Dust box of a robot vacuum, lifted out from above. It must hold 250 ml beside its filter and show how full it is. Depths run from its top rim, lengths forward from its rear wall.

- Well: 161 mm wide, 53 mm deep; 65 mm long down to a depth of 22 mm, 50 mm below that. At length 38.5 each side has a bay 13 mm wide and 3 mm deep.
- Air enters in front through a rubber lip round 40 x 12 mm, depth 36 to 48. It leaves behind through a gasket round 80 x 9.5 mm, depth 7.5 to 17.
- A dock empties it through the right wall: length 9.5 to 29.5, depth 34 to 48. A bonded film covers that port.
- Filter: 124 x 44 x 10 mm, with 3.5 mm of foam behind it, put in from above. Two pegs under the lid press its top edge back.
- The lid's latches have 7 mm wide eyes in those bays, depth 9.1 to 12.9.
- A sensor under the front part, 55 mm left of centre at length 56.5, detects a 4 x 2 mm magnet.
- Suction: 5,000 Pa. Yearly: 60,000.

The owner must see the dust, so the box is clear ABS. Walls are 1.6 mm. As a strip 51 mm high, a wall under 5,000 Pa bends with about 4 MPa.

The body fills the well and steps forward near the top, where the well is longer. Inside that makes 157 x 44 x 51 mm plus 157 x 16 x 20 mm, or 403 ml. The filter with its gap takes 69 ml and the lid's finger wells some more, which leaves about 300 ml.

The filter stands upright at the rear wall, in a groove at each end and on two small steps. It slides in from above, so the grooves widen upward by 1 mm, and the lid's pegs then press its top edge back. The 2.6 mm gap that is left behind it spreads the air and squeezes its foam.

All openings are in upright walls, so the mould has a side core for each. The emptying port has a recess 0.4 mm deep in which its film lies. A barb at each end stands out 0.9 mm for the lid's latches and would lock in the cavity: the port's side core forms the right one too, and the left one needs a fourth side core. A small boss in the front part holds the magnet.

The part in CadQuery (millimetres):

```python
"""Bin, in the robot's frame: z runs down, with the top rim at z = 6; y runs forward, with the rear wall at y = -79.5; +x is the robot's left."""

import math
import cadquery as cq

LEFT, RIGHT = 1, -1
SIDES = (LEFT, RIGHT)
DRAFT = 0.6
ROOT_R = 0.8  # inside corners of cases, ribs and bosses
WALL = 3  # hull
RECESS_Z = 62
DECK_Z = RECESS_Z - WALL  # the well's floor
MAGNET_D, MAGNET_H = 4, 2  # for the sensor under the front part
THROAT_X = 20
THROAT_Z = (42, 54)
BIN = (-80, 80, -79.5, -32)
BIN_Z, BIN_T, BIN_STEP = 6, 1.6, (-16, 27.5)  # its upper part reaches forward: y of its front, z of its underside
FILTER = (124, 10, 44)
FILTER_Z = 32.4
FILTER_GAP = 2.6
BIN_CATCH_Y = -41
BIN_CATCH_W = 12
BIN_CATCH_Z = (15.4, 18.8)
BIN_MAGNET = (55, -23)
INTAKE_W = 80
INTAKE_Z = (13.5, 23)
SUCK_Y, SUCK_Z = (-70, -50), (40, 54)  # the bin's emptying port
FLAP_LAP = 1.5
FLAP_RECESS = 0.4


def sin(angle):
    return math.sin(math.radians(angle))


def cos(angle):
    return math.cos(math.radians(angle))


def tan(angle):
    return math.tan(math.radians(angle))


def oblong(x0, x1, y0, y1, r):
    return (
        cq.Sketch()
        .push([((x0 + x1) / 2, (y0 + y1) / 2)])
        .rect(x1 - x0, y1 - y0)
        .reset()
        .vertices()
        .fillet(r)
        .reset()
    )


def tub(profile, root, tip, r):
    """A drafted body that is rounded at its tip. As a pocket, it leaves that radius between floor and walls."""
    return (
        cq.Workplane("XY", origin=(0, 0, root))
        .placeSketch(profile)
        .extrude(tip - root, taper=DRAFT)
        .faces(">Z")
        .edges()
        .fillet(r)
    )


FILTER_Y = BIN[2] + BIN_T + (FILTER_Z - BIN_Z) * tan(DRAFT) + FILTER_GAP  # of the filter's back, which leans as the bin's wall does


def bin_plan(inset, front=BIN_STEP[0]):
    return oblong(BIN[0] + inset, BIN[1] - inset, BIN[2] + inset, front - inset, 4 - inset)


def bin_lean(z):
    """How far the bin's drafted wall has come in at that depth."""
    return (z - BIN_Z) * tan(DRAFT)


def bin_body(inset):
    r, step = ROOT_R + BIN_T - inset, BIN_STEP[1] - inset
    return tub(bin_plan(inset, BIN[3]), BIN_Z, DECK_Z - inset, r).union(tub(bin_plan(inset), BIN_Z, step, r))


def port(grow, bond=0):
    """The emptying port, grown on its three free sides; the film is bonded along the fourth."""
    plan = oblong(SUCK_Y[0] - grow, SUCK_Y[1] + grow, SUCK_Z[0] - grow, SUCK_Z[1] + bond, 2)
    return cq.Workplane("YZ", origin=(BIN[0] + 3, 0, 0)).placeSketch(plan).extrude(-43)


def port_wall(depth):
    """The plane that lies so far inside the bin's right wall: its x runs forward and its y runs down."""
    return cq.Plane(origin=(BIN[0] + bin_lean(0) + depth, 0, 0), xDir=(0, 1, 0), normal=(cos(DRAFT), 0, -sin(DRAFT)))


FLAP_BOND = 4

wall, x, (z0, z1) = BIN[2] + BIN_T, FILTER[0] / 2, BIN_CATCH_Z
front, step = FILTER_Y + FILTER[1] + FILTER[2] / 2 * tan(DRAFT), BIN_STEP[1] - BIN_T
floor, rail_top = DECK_Z - BIN_T, FILTER_Z - FILTER[2] / 2

# a groove at each end of the filter
rail = [
    (x, wall - 0.5),
    (x + 2.2, wall - 0.5),
    (x + 2.2, front + 2.2),
    (x - 4, front + 2.2),
    (x - 4, front),
    (x, front),
    (x, wall - 0.5),
]
plan = bin_plan(BIN_T + bin_lean(floor), BIN[3])
for s in SIDES:
    plan = plan.polygon([(s * a, b) for a, b in rail][::s], mode="s")
plan = (
    plan.reset()
    .vertices(cq.selectors.BoxSelector((-x - 3, BIN[2], -1), (x + 3, front + 1, 1)))
    .fillet(ROOT_R + 0.1)
    .reset()
)
room = (
    cq.Workplane("XY", origin=(0, 0, floor))
    .placeSketch(plan)
    .extrude(rail_top - floor, taper=-DRAFT)
    .faces(">Z")
    .edges()
    .fillet(ROOT_R)
)

behind = cq.Workplane("XY", origin=(BIN[0], BIN[2], rail_top)).box(
    BIN[1] - BIN[0], BIN_CATCH_Y - BIN[2], DECK_Z - rail_top, centered=False
)
box = bin_body(0).cut(bin_body(BIN_T).cut(behind)).cut(room)

# the rounded inside corner under the step
cy, cz = BIN[3] - bin_lean(BIN_STEP[1] + 3), BIN_STEP[1]
mid = ROOT_R * (1 - cos(45))
cove = (
    cq.Workplane("YZ", origin=(BIN[0] + 4, 0, 0))
    .moveTo(cy - 0.3, cz - 0.3)
    .lineTo(cy + ROOT_R, cz - 0.3)
    .lineTo(cy + ROOT_R, cz)
    .threePointArc((cy + mid, cz + mid), (cy, cz + ROOT_R))
    .lineTo(cy - 0.3, cz + ROOT_R)
    .close()
    .extrude(BIN[1] - BIN[0] - 8)
)
box = box.union(cove)

# steps under the filter
steps = (
    cq.Workplane("XY", origin=(0, 0, DECK_Z - 1))
    .pushPoints([(s * (x - 8), wall + 6) for s in SIDES])
    .rect(1.6, 12)
    .extrude(FILTER_Z + FILTER[2] / 2 + 0.02 - (DECK_Z - 1), taper=DRAFT)
)
box = box.union(steps)

barb = (
    cq.Workplane("XZ", origin=(0, BIN_CATCH_Y + BIN_CATCH_W / 2 - 2.8, 0))
    .polyline([(BIN[1] - 0.5, z0), (BIN[1], z0), (BIN[1] + 0.9, z1 - 0.6), (BIN[1] + 0.9, z1), (BIN[1] - 0.5, z1)])
    .close()
    .extrude(BIN_CATCH_W - 5.6)
)
box = box.union(barb).union(barb.mirror("YZ"))

# the magnet's boss and pocket
boss_h = MAGNET_H + 0.5
boss = (
    cq.Workplane("XY", origin=(*BIN_MAGNET, step + 0.5))
    .circle((MAGNET_D + 2.6) / 2 + boss_h * tan(DRAFT))
    .extrude(-boss_h, taper=DRAFT)
)
pocket = cq.Workplane("XY", origin=(*BIN_MAGNET, step - MAGNET_H)).circle((MAGNET_D + 0.1) / 2).extrude(MAGNET_H)
box = box.union(boss).cut(pocket)

throat = (
    cq.Workplane("XZ", origin=(0, BIN[3] - 3, 0))
    .placeSketch(oblong(-THROAT_X, THROAT_X, *THROAT_Z, 2))
    .extrude(-45)
)
intake = (
    cq.Workplane("XZ", origin=(0, BIN[2] + 2.6, 0))
    .placeSketch(oblong(-INTAKE_W / 2, INTAKE_W / 2, *INTAKE_Z, 2))
    .extrude(43)
)
recess = port(FLAP_LAP + 0.3, FLAP_BOND + 0.2).cut(
    cq.Workplane(port_wall(FLAP_RECESS)).rect(300, 200).extrude(10)
)
box = box.cut(throat).cut(intake).cut(port(0)).cut(recess)

result = box
```
